Cables and hydraulic hoses, in bundles of 5 to 34 mm, run along the steel structure of an industrial truck and must be held at 40 points per truck, 2,400 a year, against vibration and the pull of moving hoses. At each point a cable tie up to 9 mm wide and 2 mm thick has to pass between the structure and the bundle; some points lie on the edge of a 16 mm plate, with the bundle along it, two on a 20 mm wide rib that the bundle crosses, and others inside windows of 50 × 66 mm in a plastic pane.

One small piece should suit all 40 points, and drilled or tapped holes at each would cost more work than a short weld. I cut a bridge by laser from 8 mm S235 and weld its two feet to the structure before painting.

It is 34 mm long, 12 mm high and 8 mm wide, so it stands on a 16 mm edge and fits inside the windows. The slot underneath is 10 × 5 mm, which passes the tie with room to thread it. Above the slot 7 mm of steel remains, and each foot is 12 mm long for the weld; on the 20 mm rib, 5 mm of each foot still stands on steel. The upper corners are rounded to 5 mm, since the bundle runs over them. The edges round both flat faces come sharp from the laser, and the tie bends round those of the slot, where vibration would cut it. So I have them broken by 0.4 mm, by tumbling or with a file, before the bridge is welded on.

The part in build123d (millimetres):

```python
"""Tie bridge."""

from build123d import *

BRIDGE_H = 12
EDGE_BREAK = 0.4  # before welding, so that the slot's edges don't cut the tie


def both_sides(*half):
    """An outline from its +x half."""
    return [*half, *((-c[0], *c[1:]) for c in reversed(half))]


def shape(*corners):
    """A face through corners; a third number rounds that corner."""
    with BuildSketch() as face:
        Polygon(*[c[:2] for c in corners], align=None)
        for x, y, radius in (c for c in corners if len(c) == 3 and c[2]):
            fillet(face.vertices().sort_by_distance((x, y, 0))[0], radius)
    return face.sketch


with BuildPart() as part:
    with BuildSketch(Plane.XZ):
        add(shape(*both_sides((5, 5), (5, 0), (17, 0), (17, BRIDGE_H, 5))))
    extrude(amount=4, both=True)
    chamfer(part.faces().filter_by(Axis.Y).edges(), EDGE_BREAK)

result = part.part
```
